- Stands in a wafer robot's column between still cables on its left and the lift's drag chain on its right, and holds the cables.
- Datum: turning axis and the base's top face; x right, y rear, z up.
- Chain's moving end bracket, with the lift down: left face at x −3, y −121 to −82, z 38 to 87; it dips 5 mm further at overrun.
- Base: M4 threads at (−15, −84) and (−15, −93). A well for hanging cables starts at x −6 and runs from y −92 rearward. An earth washer, 8 mm across, lies at (−27, −92).
- Two cable bundles, about 10 mm thick, are tied at z 110, y −107 and −94.
- Sensor leads cross from right to left near y −105, z 13.
- Load: a few newtons from the cables.
- Class 1 air: nothing may chafe.
- 300 a year.

A cable that strays into the chain's path would be caught on the next stroke, so a plate stands between them at x −7.5. Its face is 3.75 mm from the chain's bracket. There stiffness counts: 1.5 mm stainless bends about a third as much as aluminium. It also has no coating for cables to rub off.

The ties set that gap. Their straps, about 1 mm thick, lie on the plate's right face, and 5 N toward the chain bends it 1.7 mm at their height. Together that is 2.7 mm, which leaves 1 mm free. With the plate at x −6 the gap would be 2.25 mm, 0.45 mm too little, and the straps would rub on the chain. The ties' heads belong on the left.

The plate is 43 mm wide, to cover the bracket's 39 mm, and reaches z 118, 31 mm above the bracket.

Below z 30 only a 19 mm leg goes down. The opening beside it, 24 × 30 mm, lets the sensor leads through.

One bend forms the foot. It points left, because the cable well begins on the right, and ends 2 mm short of the earth washer.

Three slots of 4 × 6 mm near the top leave two 9 mm bars, one for each bundle's tie. It is laser cut, then tumbled so that no edge cuts a cable.

The part in build123d (millimetres):

```python
"""Cable guard. Keeps the cables that stand still off the chain's moving run, and takes their ties.

x = 0 is the middle of the plate, which stands at x -7.5 from the turning axis, so that the ties' straps clear the chain; y runs from that axis, z from the base's top face.
"""

from build123d import *

SHEET = 1.5
BEND_R = 1.5
CLEAR = {2: 2.4, 2.5: 2.9, 3: 3.4, 4: 4.5, 5: 5.5, 6: 6.6, 8: 9}


def grid(xs, ys):
    return [(x, y) for x in xs for y in ys]


def both(*sizes):
    return [side * size for size in sizes for side in (-1, 1)]


TIE_SLOTS = [-13, 0, 13]
COMB_RISE = 8
GUARD_Y = (-122, -79)
GUARD_H = 118
GUARD_LEG = (19, 30)
GUARD_FOOT = 13.5
GUARD_SCREWS = grid([-7.5], [GUARD_Y[1] - 5, GUARD_Y[1] - 14])
UP = (0, 0, 0)
DOWN = (180, 0, 0)
FRONT = (90, 0, 0)
REAR = (-90, 0, 0)
UNDER = (Align.CENTER, Align.CENTER, Align.MAX)
CUT = Mode.SUBTRACT


def spots(points, level, way=UP):
    """Places on the face at level that looks that way; points are its two other coordinates."""
    axis = 2 if way in (UP, DOWN) else 1 if way in (FRONT, REAR) else 0
    return [Location((*p[:axis], level, *p[axis:]), way) for p in points]


def drill(places, d, depth, point=False):
    with Locations(*places):
        Cylinder(d / 2, depth, align=UNDER, mode=CUT)
        if point:
            with Locations((0, 0, -depth)):
                Cone(0, d / 2, 0.3 * d, align=UNDER, mode=CUT)


def block(xs, ys, zs, mode=Mode.ADD):
    with Locations((sum(xs) / 2, sum(ys) / 2, sum(zs) / 2)):
        Box(xs[1] - xs[0], ys[1] - ys[0], zs[1] - zs[0], mode=mode)


def slots(points, width, travel, angle=0):
    with BuildSketch() as shape:
        with Locations(*points):
            SlotCenterToCenter(travel, width, rotation=angle)
    return shape.sketch


def folded(points):
    """The section of bent sheet, from the corners of its middle line."""
    with BuildSketch() as shape:
        with BuildLine():
            FilletPolyline(*points, radius=BEND_R + SHEET / 2)
        trace(line_width=SHEET)
    return shape.sketch


GUARD_COMB = grid([sum(GUARD_Y) / 2 + y for y in TIE_SLOTS], [GUARD_H - COMB_RISE])
GUARD_LINE = [(-GUARD_FOOT, SHEET / 2), (0, SHEET / 2), (0, GUARD_H)]


def tie_slots(points):
    return slots(points, 4, 2, 90)


with BuildPart() as guard:
    extrude(Plane.XZ.offset(-GUARD_Y[1]) * folded(GUARD_LINE), GUARD_LEG[0], dir=(0, -1, 0))
    block(both(SHEET / 2), GUARD_Y, (GUARD_LEG[1], GUARD_H))
    extrude(Plane.YZ * tie_slots(GUARD_COMB), SHEET, both=True, mode=CUT)
    drill(spots(GUARD_SCREWS, SHEET), CLEAR[4], SHEET)

result = guard.part
```
